Each aisle wheel of a pallet shuttle turns on a short axle, whose two bearings this part holds in the chassis's end plate. Distances run outward from the end plate's inner face, in mm.

- End plate: 12 thick, bore Ø74, entered from inside; four M6 threads on Ø86, at ±45° and ±105° from outboard.
- Bearings: two, 30 × 62 × 16, at −8 to 8 and 21 to 37. Their snap rings, Ø67.7, locate them; the rings' facing sides lie at −3.0 and 32.0.
- The wheel turns round this part, with a Ø94 cavity from 15 outward. It loads the axle with 5.7 kN at 37.5.
- Inside the plate, a Ø20 shaft runs parallel, 60 from the axis, and a chain passes at −16.
- A side plate 40 outboard of the axis is cut back 9 deep over ±30 of height.
- −40 to +50 °C; 800 a year.

The outer bearing takes 5.7 × 37.5/29 = 7.4 kN and lies wholly outside the end plate, so the housing is a flanged sleeve that reaches out into the wheel. Its wall is 6 mm. Where it leaves the plate, 7.4 kN × 17 mm bends it with only about 6 MPa.

C45 hollow bar saves boring out a solid. Spigot, flange face and bearing bore are turned in one chucking, which keeps the axle square to the plate.

The Ø62.02 bore runs straight through both seats. The snap rings stop on its two ends, with 0.2 mm of play between them, so no inner shoulder is needed. A Ø70 relief in the flange takes the inner bearing's ring.

The flange is Ø96 × 8 mm. It passes the parallel shaft by 2 mm, and M6 cap heads on it stay 2 mm off the chain.

The part in CadQuery (millimetres):

```python
"""Bearing housing."""

import math
import cadquery as cq

CLEAR = {3: 3.4, 4: 4.5, 5: 5.5, 6: 6.6, 8: 9, 10: 11}  # ISO 273 clearance holes
LEAD = 0.5  # lead-in chamfer of every fit
SLIP = 0.03  # comes off a shaft or spigot that slides into its bore
EASE = 0.02  # goes on the seat of an outer ring that stands still: H7, it slides in on a retaining compound that hand tools release
END_PLAY = 0.2  # between two snap rings and the faces that they stop on
STUB_BEARING_OUTSIDE, STUB_BEARING_WIDTH = 62, 16  # 6206-2RS NR
STUB_BEARING_STAND = 4.98  # from its face to the far side of its snap ring, ISO 464


def polar(radius, angle, about=(0, 0)):
    return about[0] + radius * math.cos(math.radians(angle)), about[1] + radius * math.sin(math.radians(angle))


HOUSING_D, HOUSING_FLANGE_D, HOUSING_FLANGE_T, HOUSING_PCD = 74, 96, 8, 86
HOUSING_SCREWS_AT = (45, 105)  # degrees each way from outboard (+x), on the end plate's threads and clear of the side plate
HOUSING_RELIEF = 70  # takes the inner bearing's snap ring
STUB_SPACER_L = 13
OUTER_BEARING = STUB_BEARING_WIDTH + STUB_SPACER_L - HOUSING_FLANGE_T

HOUSING_SCREWS = [polar(HOUSING_PCD / 2, s * a) for a in HOUSING_SCREWS_AT for s in (-1, 1)]

HOUSING_STOP, HOUSING_END = STUB_BEARING_STAND - HOUSING_FLANGE_T, OUTER_BEARING + STUB_BEARING_WIDTH - STUB_BEARING_STAND - END_PLAY  # for the snap rings
HOUSING_BORE, HOUSING_R = (STUB_BEARING_OUTSIDE + EASE) / 2, (HOUSING_D - SLIP) / 2
HOUSING_SECTION = [(HOUSING_RELIEF / 2, -HOUSING_FLANGE_T), (HOUSING_FLANGE_D / 2 - LEAD, -HOUSING_FLANGE_T), (HOUSING_FLANGE_D / 2, LEAD - HOUSING_FLANGE_T),
                   (HOUSING_FLANGE_D / 2, 0), (HOUSING_R, 0), (HOUSING_R, HOUSING_END - 1), (HOUSING_R - 1, HOUSING_END), (HOUSING_BORE + LEAD, HOUSING_END),
                   (HOUSING_BORE, HOUSING_END - LEAD), (HOUSING_BORE, HOUSING_STOP + LEAD), (HOUSING_BORE + LEAD, HOUSING_STOP), (HOUSING_RELIEF / 2, HOUSING_STOP)]

housing = cq.Workplane("XZ").polyline(HOUSING_SECTION).close().revolve(360, (0, 0), (0, 1))

result = housing.copyWorkplane(cq.Workplane("XY")).pushPoints(HOUSING_SCREWS).hole(CLEAR[6])
```
